- One of two hands of propeller on a 115 g quadcopter; this one turns clockwise seen from above.
- Datum: rotor axis, heights from the shoulder of the adapter that drives it; mm.
- Adapter: spigot 3.5 diameter with two flats 3.1 apart, 8.2 high, tapering 0.6° a side; a pilot in its end takes a 1.4 screw with a 2.7 head.
- Pod below: collar up to 0.7, bore 6.6; motor tower up to 2.1, reaching 17.5 from the axis.
- Next rotor at the same height: 136 away.
- Lift: 0.28 N in hover near 4,500 rpm, about 0.45 N at 5,500 rpm, for the least power.
- It will hit walls, furniture and fingers.
- Arms for this hand carry one dot.
- 400,000 a year.

Least power for a given lift means the largest disc that fits. At 120 mm across, the blade circles stay 16 mm apart.

Polypropylene bends where a stiffer plastic would snap, and it is kinder to fingers. The blades are moulded 0.8 to 1.0 mm thick where they are widest, about 19 mm seen from above, and 0.7 to 0.8 mm at the 9 mm tips, thinnest at the trailing edge. The blade angle falls toward the tip, because the tip moves faster.

Square edges would meet a finger with sharp corners at up to 35 m/s, so the leading edges and the tips are rounded by 0.3 mm, above and below. The trailing edges run into them without a corner and are rounded too. Between the two rounds a flat is left, about 0.1 mm high where the blade is thinnest, and the mould parts there.

The hub is a 5.3 mm stem with a flatted bore that leaves 0.06 mm a side on the spigot. A 1 mm wall closes it, and the screw clamps that wall onto the spigot's end with its head sunk in a recess. The stem lifts the blades more than 2 mm clear of the motor tower.

Both hands fit the adapter, so one dot, sunk 0.2 mm near the hub, shows which arm it belongs on.

The model, in build123d:

```python
"""Propeller A. The rotor axis is z, and the adapter's shoulder lies at z = 37.6. Drawn to turn anticlockwise, then mirrored."""

import functools
import math
from build123d import *

DRAFT = 1.0
CORE_DRAFT = 0.6
CLEAR_D = 1.6
HAND_MARK_D = 1.2
HAND_MARK_DEEP = 0.2
HAND_MARK_PITCH = 1.8
BARREL_Z, SPIGOT_D, SPIGOT_FLATS, SPIGOT_Z, SPIGOT_PLAY = 37.6, 3.5, 3.1, 45.8, 0.12
BLADE = [(0, 49.2, 0, 0.012, 1.7), (3, 49.1, 0.2, 0.012, 1.6), (6.5, 48.9, 0.31, 0.013, 1.3), (11, 48.7, 0.34, 0.015, 1.1), (17, 48.6, 0.35, 0.015, 1.0),
         (25, 48.75, 0.34, 0.016, 0.95), (34, 49.0, 0.31, 0.018, 0.9), (43, 49.25, 0.27, 0.021, 0.85), (52, 49.45, 0.25, 0.025, 0.8), (62, 49.55, 0.23, 0.028, 0.8)]
BLADE_HALF = 16.0  # the twisted sheet that the blades are cut from
PROP_R = 60.0
EDGE_R = 0.3  # rounds the blades' edges, above and below, for the fingers they hit
PLANFORM = [(6, -5.6, 8), (18.5, -14.1, 4), (PROP_R, -5.6, 3.6), (PROP_R, 3.4, 3.6), (10, 5.5, 30), (0, 4.6, 20)]
STEM_D, STEM_Z, RECESS_D, RECESS_Z = 5.3, 37.8, 3.4, 46.8
BLADE_MARK = BLADE[2][:2]  # radius and height of the hand mark


def outline(corners, inset=0.0):
    """A sketch through corners (x, y, radius), anticlockwise, drawn in by inset."""
    points, bends = [Vector(x, y) for x, y, _ in corners], []
    for k, (here, (_, _, r)) in enumerate(zip(points, corners)):
        come, go = (here - points[k - 1]).normalized(), (points[(k + 1) % len(points)] - here).normalized()
        turn = math.atan2(come.cross(go).Z, come.dot(go))
        left = Vector(0, 0, 1).cross(come + go).normalized()
        tip = here + left * (inset / math.cos(turn / 2))
        r = r and max(r - math.copysign(1, turn) * inset, 0.4)
        run, sag = r * math.tan(abs(turn) / 2), math.copysign(r / math.cos(turn / 2) - r, turn)
        bends.append((tip - come * run, tip + left * sag, tip + go * run, r))
    with BuildSketch(mode=Mode.PRIVATE) as sketch:
        with BuildLine():
            for k, (start, middle, end, r) in enumerate(bends):
                Line(bends[k - 1][2], start)
                if r:
                    ThreePointArc(start, middle, end)
        make_face()
    return sketch.sketch


def disc(d, *spots):
    with BuildSketch(mode=Mode.PRIVATE) as sketch:
        with Locations(*(spots or [(0, 0)])):
            Circle(d / 2)
    return sketch.sketch


def panel(x0, x1, y0, y1, r=0.0):
    (x0, x1), (y0, y1) = sorted((x0, x1)), sorted((y0, y1))
    return outline([(x0, y0, r), (x1, y0, r), (x1, y1, r), (x0, y1, r)])


def patch(w, l, x=0.0, y=0.0, r=0.0):
    return panel(x - w / 2, x + w / 2, y - l / 2, y + l / 2, r)


def prism(sketch, z0, z1, draft=DRAFT, mode=Mode.ADD):
    """The sketch, laid at height z0 and extruded to z1, its sides leaning in by draft."""
    faces = [Pos(0, 0, z0) * (f if (f.normal_at().Z > 0) == (z1 > z0) else -f) for f in sketch.faces()]
    return extrude(faces, abs(z1 - z0), taper=draft, mode=mode)


def hollow(sketch, z0, z1, draft=DRAFT):
    return prism(sketch, z0, z1, draft, Mode.SUBTRACT)


def hand_mark(hand, x):
    return disc(HAND_MARK_D, *([(x, 0)] if hand > 0 else [(x + side * HAND_MARK_PITCH / 2, 0) for side in (1, -1)]))


def flatted(z0, z1, grow=0.0):
    """The adapter's spigot with its two driving flats."""
    with BuildPart(mode=Mode.PRIVATE) as spigot:
        prism(disc(SPIGOT_D + grow), z0, z1, CORE_DRAFT)
        prism(patch(2 * SPIGOT_D, SPIGOT_FLATS + grow), z0, z1, CORE_DRAFT, Mode.INTERSECT)
    return spigot.part


@functools.cache
def blade_sheet(upper=0.0, lower=1.0):
    """The twisted, cambered sheet of both blades, between two shares of its thickness."""
    sections = []
    for r, z, slope, curve, t in [(-r, z, -slope, curve, t) for r, z, slope, curve, t in BLADE[:0:-1]] + BLADE:
        ends = [(v, z + slope * v - curve * v * v) for v in (-BLADE_HALF, BLADE_HALF)]
        line = lambda share: [(v, h - share * t) for v, h in (ends[0], (0, z + curve * BLADE_HALF**2), ends[1])]
        with BuildSketch(Plane.YZ.offset(r), mode=Mode.PRIVATE) as section:
            with BuildLine():
                Bezier(*line(upper))
                Line(line(upper)[2], line(lower)[2])
                Bezier(*line(lower)[::-1])
                Line(line(lower)[0], line(upper)[0])
            make_face()
        sections.append(section.sketch)
    return loft(sections, mode=Mode.PRIVATE)


hand = 1

top = BLADE[0][1]
with BuildPart() as propeller:
    prism(outline(PLANFORM[:-1] + [(-x, -y, r) for x, y, r in PLANFORM[:-1]]), STEM_Z, top + 3, 0)
    add(blade_sheet(), mode=Mode.INTERSECT)
    fillet(propeller.faces().sort_by(SortBy.AREA)[-2:].edges(), EDGE_R)  # the two largest faces are the blades' upper and lower sides
    prism(disc(STEM_D), top - 1.0, STEM_Z, CORE_DRAFT)
    add(flatted(BARREL_Z, SPIGOT_Z, SPIGOT_PLAY), mode=Mode.SUBTRACT)
    hollow(disc(RECESS_D + 0.1), top + 1, RECESS_Z)
    hollow(disc(CLEAR_D - 0.1), RECESS_Z, SPIGOT_Z, 0)
    hollow(hand_mark(hand, BLADE_MARK[0]), top + 1, BLADE_MARK[1] - HAND_MARK_DEEP, 0)
    if hand > 0:
        mirror(about=Plane.XZ, mode=Mode.REPLACE)

result = propeller.part
```
